Needed: 180 a year of a base for a suspension pivot on a guided vehicle. It joins the pivot's seat to the frame and decides which way the wheel points.

Datum: the pivot's centre, with the pin's axis running crosswise.
- Below: two parallel steel frame tubes, 30 mm wide, which it joins permanently. Their centres lie 65 to 70 mm to each side.
- Above: an aluminium seat, 70 mm long and 96 mm wide along the pin. It has four M8 threads on 50 x 76 mm, screwed from below, and a hole and a slot for 8 mm dowels at 38 mm to each side along the pin.
- The seat's base is 45 mm below the pin's axis. The swinging arm's flat underside is 30 mm below the axis.
- The swing must end softly at about 2.7° each way, on rubber buffers 25 mm across and 10 mm high, with M6 studs 10 mm long.
- Load: 1,100 N down, with a 75 N m moment that tilts the pin.

The tilting moment loads one side of the seat more: 550 + 75,000/76 = 1,540 N. Over tubes 135 mm apart, that bends half the pad's width with 52 N m. In 8 mm S235 plate, with the dowel hole taken off, the stress is about 120 MPa.

The pad is laser cut, 210 x 96 mm, as wide as the seat. Four 9 mm holes pass the M8 screws, whose heads sit between the tubes.

The buffers stand 92 mm from the centre. There the M6 holes fall just outside the tubes, so the studs can come through. The arm is 15 mm above the pad, which leaves 5 mm over each buffer. Contact at the buffer's outer edge, 104.5 mm out, ends the swing at 2.7°, and sets the pad's length.

The laser leaves out the two 8 mm dowel holes, which the program shows finished. They are drilled and reamed after the pad is welded in, square to the frame. Welding distortion then can't turn the wheel's heading.

CAD program (build123d, mm):

```python
"""Pivot pad. Bridges two tubes; its dowel holes, drilled and reamed in the welded frame, set the heading of the wheel.

The origin is in the middle of the pad's underside, 53 below the pivot's centre; y runs along the pin.
"""

from build123d import *

PAD_L = 210
PAD_T = 8
BUFFER_X = 92
SEAT_W = 96
SEAT_SCREWS = (50, 76)
SET_SCREW_Y = DOWEL_Y = SEAT_SCREWS[1] / 2
DOWEL_D = 8
CLEAR = {3: 3.4, 4: 4.5, 5: 5.5, 6: 6.6, 8: 9, 12: 12.5}
CUT = Mode.SUBTRACT
SIDES = (-1, 1)  # left, right; or front, rear
CORNERS = [(end, side) for end in SIDES for side in SIDES]


def grid(pitches):
    """The four corners of a hole pattern."""
    return [(i * pitches[0] / 2, j * pitches[1] / 2) for i, j in CORNERS]


DOWEL_SPOTS = [(0, side * DOWEL_Y) for side in SIDES]

with BuildPart() as pad:
    with BuildSketch():
        RectangleRounded(PAD_L, SEAT_W, 10)
        with Locations(*grid(SEAT_SCREWS)):
            Circle(CLEAR[8] / 2, mode=CUT)
        with GridLocations(2 * BUFFER_X, 0, 2, 1):
            Circle(3, mode=CUT)  # M6
        with Locations(*DOWEL_SPOTS):
            Circle(DOWEL_D / 2, mode=CUT)
    extrude(amount=PAD_T)

result = pad.part
```
